Behind a stump cutter, a 4 mm steel pan catches chips. Two arms, one each side, carry it from an upright tower.

Datum: the lowest of three M16 threads in the tower's flat side. The other two lie 30 mm higher, 55 mm ahead and 55 mm behind.

- The pan's underside is level, 146 mm above the datum, from 150 to 1,455 mm ahead.
- Two cross ribs under the pan, 12 mm thick and 40 mm deep, pass the arm at 460 and 1,095 mm ahead. They run through in one piece.
- Load on each arm: 1.0 kN of pan and chips, doubled over bumps, centred about 800 mm ahead.
- The pan must come off the tower with its arms.
- Constant wet chips and vibration.
- 240 arms a year, the same piece for both sides.

An arm that carries a long, even load needs depth at the tower and little at its end. I cut it from 12 mm S355 plate as a long wedge, about 170 mm deep where the pan begins and 30 mm at the tip. It ends 1,300 mm ahead. At the pan's rear edge 2.0 kN on about 650 mm gives 1.3 kN m, or 23 MPa.

The straight top edge is welded along the pan. Two slots, 12.4 mm wide and 40 mm deep, let the cross ribs through, and the ribs are welded in. At the rear slot 91 mm of plate remains below. At the front one only about 15 mm remains, so there the welded rib and the pan have to work with the arm.

Three 17.5 mm holes take the M16 screws, so pan and arms come off together. A flat plate fits either side.

The part in build123d (millimetres):

```python
"""Pan arm. Ahead is -x, and z points up; the datum, the lowest screw's hole, lies at x = -200, z = 300."""

import math
from build123d import *

CUT = Mode.SUBTRACT
PAN_T = 4
LUG_T = 12
CLEAR = {4: 4.5, 6: 6.6, 8: 9, 10: 11, 12: 13.5, 16: 17.5}  # clearance holes
WELD_GAP = 0.4  # on the width of a slot that a rib is welded into
PAN_Z = 450
PAN_X = (-1655, -350)
PAN_HINGE_XS = (-1295, -660)
PAN_ARM = [(-110, PAN_Z - PAN_T - 40, 10), (PAN_X[1] + 10, PAN_Z - PAN_T), (-1500, PAN_Z - PAN_T), (-1500, 416), (-290, 270, 50), (-110, 270, 10)]
PAN_RIB_H = 40  # depth of the two cross ribs, which lie at PAN_HINGE_XS
PAN_ARM_BOLTS = [(-255, 330), (-200, 300), (-145, 330)]


class Outline(BaseSketchObject):
    """A closed outline through corners (x, y) or (x, y, radius)."""

    def __init__(self, *corners, mode=Mode.ADD):
        points, edges, ends = [Vector(c[0], c[1]) for c in corners], [], []
        for k, (corner, p) in enumerate(zip(corners, points)):
            back, on = (points[k - 1] - p).normalized(), (points[(k + 1) % len(points)] - p).normalized()
            half, r = math.radians(back.get_angle(on)) / 2, corner[2] if len(corner) > 2 else 0
            ends.append((p + back * (r / math.tan(half)), p + (back + on).normalized() * (r / math.sin(half) - r), p + on * (r / math.tan(half))) if r else (p,))
        for k, end in enumerate(ends):
            if (end[0] - ends[k - 1][-1]).length > 1e-6:
                edges.append(Edge.make_line(ends[k - 1][-1], end[0]))
            if len(end) == 3:
                edges.append(Edge.make_three_point_arc(*end))
        face = Face(Wire(edges))
        super().__init__(face if face.normal_at().Z > 0 else -face, mode=mode)


class Panel(Outline):
    """A rectangle between limits, with round corners."""

    def __init__(self, xs, ys, r=0, mode=Mode.ADD):
        super().__init__((xs[0], ys[0], r), (xs[1], ys[0], r), (xs[1], ys[1], r), (xs[0], ys[1], r), mode=mode)


class Holes(BaseSketchObject):
    """Round holes of one size."""

    def __init__(self, spots, d):
        super().__init__(Sketch([Face(Wire.make_circle(d / 2, Plane((*spot, 0)))) for spot in spots]), mode=CUT)


def about(middle, size):
    return middle - size / 2, middle + size / 2


with BuildPart() as arm:
    with BuildSketch(Plane.XZ):
        Outline(*PAN_ARM)
        Holes(PAN_ARM_BOLTS, CLEAR[16])
        for x in PAN_HINGE_XS:
            Panel(about(x, LUG_T + WELD_GAP), about(PAN_Z - PAN_T, 2 * PAN_RIB_H), mode=CUT)
    extrude(amount=LUG_T / 2, both=True)

result = arm.part
```
